A desk robot arm needs a floor that closes its base box, carries the controller board and ties the arm to the table, against a tilting moment of 3.9 N m. Measured from the box's centre, the box is 123.8 × 115.8 mm inside and takes M3 screws at x ±57.5, y ±53.5 mm; the table's M4 screws come up from below at x ±50, y ±45; and the board's M3 screws stand at x ±38, y 3.5 and 51.5, with its underside 6 mm above the floor's underside and solder tails reaching 1.8 mm below the board. The floor's underside stands 3 mm above the table on rubber feet, the arm should stay light, and 100 are needed a year for dry rooms.

Everything here lies in one plane, so a flat sheet does the job: 1.5 mm aluminium 5052-H32, laser-cut and powder coated. At 123.2 × 115.2 mm it leaves 0.3 mm to the box all round.

The tilting moment puts 3.9 / 0.09 = 43 N on a pair of table screws. Each one sits only 11 mm from a box screw, so the force crosses a short strip of sheet and the middle is hardly bent.

A 1.5 mm sheet is too thin for a useful M4 thread. The table holes are therefore drilled to 7.1 mm for clinched standoffs, and the board's four are 4.2 mm for the same kind of part. The board then clears the sheet by 4.5 mm, and its solder tails by 2.7 mm.

Twenty-six slots, 6.5 mm wide, take about 26 g out of the plate. They keep clear of the strips between table and box screws.

CAD program (CadQuery, mm):

```python
"""Floor plate."""

import cadquery as cq

M3_CLEAR = 3.4
BOX_W = 128
BOX_D = 120
BOX_WALL = 2.1
POST_SCREW = (57.5, 53.5)
FLOOR_T, FLOOR_PLAY, FLOOR_CORNER = 1.5, 0.3, 2
TABLE_HOLES = (100, 90)  # four M4 clinch standoffs, set from above: screws through the table draw them down onto it, and their heads into the plate
TABLE_NUT_D = 7.1
STANDOFF_D = 4.2
VENT_W, VENT_PITCH = 6.5, 9
VENTS = [((0, -28), 50, 9), ((0, 27.5), 36, 9), *[((x, y), length, 2) for x in (-50.5, 50.5) for y, length in ((-19, 34), (22, 28))]]  # middle, length and count of each row
BOARD_Y = 27.5
BOARD_HOLES = (76, 48)
BOARD_SCREWS = [(x * BOARD_HOLES[0] / 2, y * BOARD_HOLES[1] / 2) for x in (-1, 1) for y in (-1, 1)]


def four(x, y):
    return [(a * x, b * y) for a in (-1, 1) for b in (-1, 1)]


plate = (
    cq.Workplane("XY")
    .box(BOX_W - 2 * (BOX_WALL + FLOOR_PLAY), BOX_D - 2 * (BOX_WALL + FLOOR_PLAY), FLOOR_T, centered=(True, True, False))
    .edges("|Z")
    .fillet(FLOOR_CORNER)
)

holes = (
    cq.Workplane("XY")
    .pushPoints(four(*POST_SCREW))
    .circle(M3_CLEAR / 2)
    .extrude(FLOOR_T)
    .rarray(*TABLE_HOLES, 2, 2)
    .circle(TABLE_NUT_D / 2)
    .extrude(FLOOR_T)
    .pushPoints([(x, y + BOARD_Y) for x, y in BOARD_SCREWS])
    .circle(STANDOFF_D / 2)
    .extrude(FLOOR_T)
)
plate = plate.cut(holes)

for (x, y), length, count in VENTS:
    vents = (
        cq.Workplane("XY", origin=(x, y, 0))
        .rarray(VENT_PITCH, 1, count, 1)
        .slot2D(length, VENT_W, 90)
        .extrude(FLOOR_T)
    )
    plate = plate.cut(vents)

result = plate
```
